The robot's tail needs a mount for its charging socket and battery isolator, 1,000 a year. Datum: the centreline, the tops of the chassis bosses, and the vertical plane against which both units sit from behind.

The socket is centred 125 mm up. Its M4 screws are on an 80 x 28 mm grid, and three live M6 studs at 22 mm pitch come through with 10 mm nuts and cable rings. The isolator is at the same height, 105 mm to the right. It is 56 mm square, with screws on a 44 mm square and an 18 x 42 mm terminal block reaching forward through the plane.

The chassis bosses have M5 threads 45 and 115 mm either side of the centreline, 22 mm ahead of the plane. The battery begins 37 mm ahead of it. Docking pushes the socket forward with up to 100 N, many times a day.

One upright face and one foot are all that is needed, so this is a single bend in 4 mm steel. At the bend, docking gives 100 N × 125 mm = 12.5 N m. Across the 272 mm width that is 17 MPa, and the socket moves about 0.3 mm.

The width covers the isolator's far edge at 133 mm. The upright is 155 mm high, just above the isolator's body. The foot is 32 mm deep, so it reaches the four bosses and stops 5 mm short of the battery.

A window of 66 x 36 mm lets the three studs through and keeps their nuts about 5 mm from the steel at either end. A second window, 20 x 44 mm, takes the isolator's terminal block. The eight M4 holes are tapped in the plate, so both units are screwed on from behind and need no loose nuts beside the live terminals.

The model, in CadQuery:

```python
"""Rear bracket. From the brief's datum: X left, Y up, Z ahead."""

import cadquery as cq

CLEAR = {3: 3.4, 4: 4.5, 5: 5.5, 6: 6.6, 8: 9, 10: 11}
PAD_Z = 40
STRAP_T = 4  # steel rear bracket and battery plate
REAR_STEM = 272
REAR_FOOT = 32
REAR_TOP_Z = 195
REAR_SCREW_YS = (-115, -45, 45, 115)
SOCKET_Z = 165
SOCKET_GRID = (80, 28)
CONTACT_PITCH = 22
ISOLATOR_Y = -105
ISOLATOR_GRID = 44
ISOLATOR_BOSS = (18, 42, 8)


def angle_bracket(width, height, foot, t):
    """Bent sheet: the upright lies on Z = 0, the foot on Y = 0."""
    return (
        cq.Workplane("YZ")
        .polyline([(0, 0), (height, 0), (height, t), (t, t), (t, foot), (0, foot)])
        .close()
        .extrude(width / 2, both=True)
        .edges(cq.selectors.NearestToPointSelector((0, t, t)))
        .fillet(t)
        .edges(cq.selectors.NearestToPointSelector((0, 0, 0)))
        .fillet(2 * t)
    )


def window(x, width, height):
    """A rounded opening through the upright, at socket height."""
    return (
        cq.Workplane("XY", origin=(x, SOCKET_Z - PAD_Z, 0))
        .rect(width, height)
        .extrude(STRAP_T)
        .edges("|Z")
        .fillet(6)
    )


def tapped(x, dx, dy):
    """Four M4 holes through the upright, at socket height."""
    return (
        cq.Workplane("XY", origin=(x, SOCKET_Z - PAD_Z, 0))
        .rarray(dx, dy, 2, 2)
        .circle(4 / 2)
        .extrude(STRAP_T)
    )


rear_screws = (
    cq.Workplane("XZ")
    .pushPoints([(y, REAR_FOOT - 10) for y in REAR_SCREW_YS])
    .circle(CLEAR[5] / 2)
    .extrude(-STRAP_T)
)

bracket = (
    angle_bracket(REAR_STEM, REAR_TOP_Z - PAD_Z, REAR_FOOT, STRAP_T)
    .edges("|Z and >Y")
    .fillet(6)
    .cut(window(0, 3 * CONTACT_PITCH, 36))
    .cut(window(ISOLATOR_Y, ISOLATOR_BOSS[0] + 2, ISOLATOR_BOSS[1] + 2))
    .cut(tapped(0, *SOCKET_GRID))
    .cut(tapped(ISOLATOR_Y, ISOLATOR_GRID, ISOLATOR_GRID))
    .cut(rear_screws)
)

result = bracket
```
